An antenna housing sticks out on each side of a robot's torso. Its bracket is screwed to a plastic wall only 2.8 mm thick, and a knock would tear the screws out. This part lies behind the wall and prevents that.

- The datum is midway between the two M4 screws, with x to the rear and y up along the wall.
- Screws: at (−3.5, −7.2) and (3.5, 7.2) mm. They are driven from outside, and nobody can hold a nut inside.
- An antenna lead 2 mm thick, in a grommet that needs a 6 mm hole, passes at (28.7, −9.6) mm.
- The wall's inside is flat from y −18 to +18 mm, and free from x −105 to +65 mm.
- Load: 100 N on the housing's outer edge, 105 mm from the wall.
- The part must hold its place while the screws are out.
- One for each side, 120 a year.

A knock brings 100 N × 105 mm = 10.5 N m into a thin plastic wall through two screws 16 mm apart. The load has to be spread before it reaches the plastic.

The part is a flat plate of 3 mm 5052 aluminium, cut by laser. It is 120 mm long, because most knocks come as the robot drives past something, and they bend the wall along its length. Its height of 31 mm nearly fills the flat of the wall.

Two holes of 5.4 mm take M4 nuts that are pressed in, so the bracket is fitted from outside alone. A third hole of 6 mm lets the antenna's grommet pass through wall and plate together. About 3 mm of metal is left below it.

The plate is glued to the wall, which holds it while the screws are out. It has no bends and is the same on both sides, so one shape serves left and right. The nuts are pressed in from the face that looks away from the wall, so that the screws pull them into the plate. One side's plate is the other's turned over, so half of the plates get their nuts from one face and half from the other.

The part in build123d (millimetres):

```python
"""Tab backing."""

from functools import cache
from math import cos, radians, sin, tan
from build123d import *

CLINCH_HOLE = {4: 5.4, 5: 6.4, 6: 8.7, 8: 10.5}
PLATE_X = 213.5
FORM_DRAFT = 3
SKIRT_Z0 = 577
SKIRT_WALL = 2.8
TAB_Y = -145
TAB_Z = 641
TAB_TILT = 26
TAB_SCREWS = (-46, -30)
BACKING, BACKING_T, LEAD_HOLE = (120, 31), 3, 6
TAB_MID = sum(TAB_SCREWS) / 2


def rod(d, z0, z1, at=(0, 0)):
    return Solid.make_cylinder(d / 2, abs(z1 - z0), Plane((at[0], at[1], min(z0, z1))))


def holes(points, d, z0, z1, plane=Plane.XY):
    add([plane.location * rod(d, z0, z1, p) for p in points], mode=Mode.SUBTRACT)


def frame(origin, z_dir=(0, 0, 1), x_dir=None):
    return Plane(origin, x_dir=x_dir, z_dir=z_dir)


def tab_plane(side):
    """On the skirt's side, level with the middle of a tab's face: x outward, z the way that the tab looks."""
    draft, tilt = radians(FORM_DRAFT), radians(TAB_TILT)
    out, up = Vector(side * cos(draft), 0, sin(draft)), Vector(-side * sin(draft), 0, cos(draft))
    return frame((side * (PLATE_X - (TAB_Z - SKIRT_Z0) * tan(draft)), TAB_Y, TAB_Z), Vector(0, -cos(tilt), 0) + up * sin(tilt), out)


def skirt_screw_planes(side):
    """The two bracket screws, then the antenna lead."""
    tab = tab_plane(side)
    return [frame(tab.from_local_coords((0, side * y, z)), tab.x_dir) for y, z in [*((y, -12) for y in TAB_SCREWS), (TAB_MID + 4, -42)]]


def backing_plane(side):
    """In the middle of the plate behind the skirt's wall: x to the rear, y up."""
    first, second, _ = skirt_screw_planes(side)
    return frame((first.origin + second.origin) / 2 - first.z_dir * (SKIRT_WALL + BACKING_T / 2), first.z_dir * side, (0, 1, 0))


@cache
def make_tab_backing():  # spreads a knock on the tab over the skirt's wall
    *nuts, lead_in = [tuple(backing_plane(1).to_local_coords(plane.origin))[:2] for plane in skirt_screw_planes(1)]
    with BuildPart() as backing:
        with BuildSketch():
            RectangleRounded(*BACKING, 3)
        extrude(amount=BACKING_T / 2, both=True)
        holes(nuts, CLINCH_HOLE[4], -BACKING_T, BACKING_T)
        holes([lead_in], LEAD_HOLE, -BACKING_T, BACKING_T)
    return backing.part


result = make_tab_backing()
```
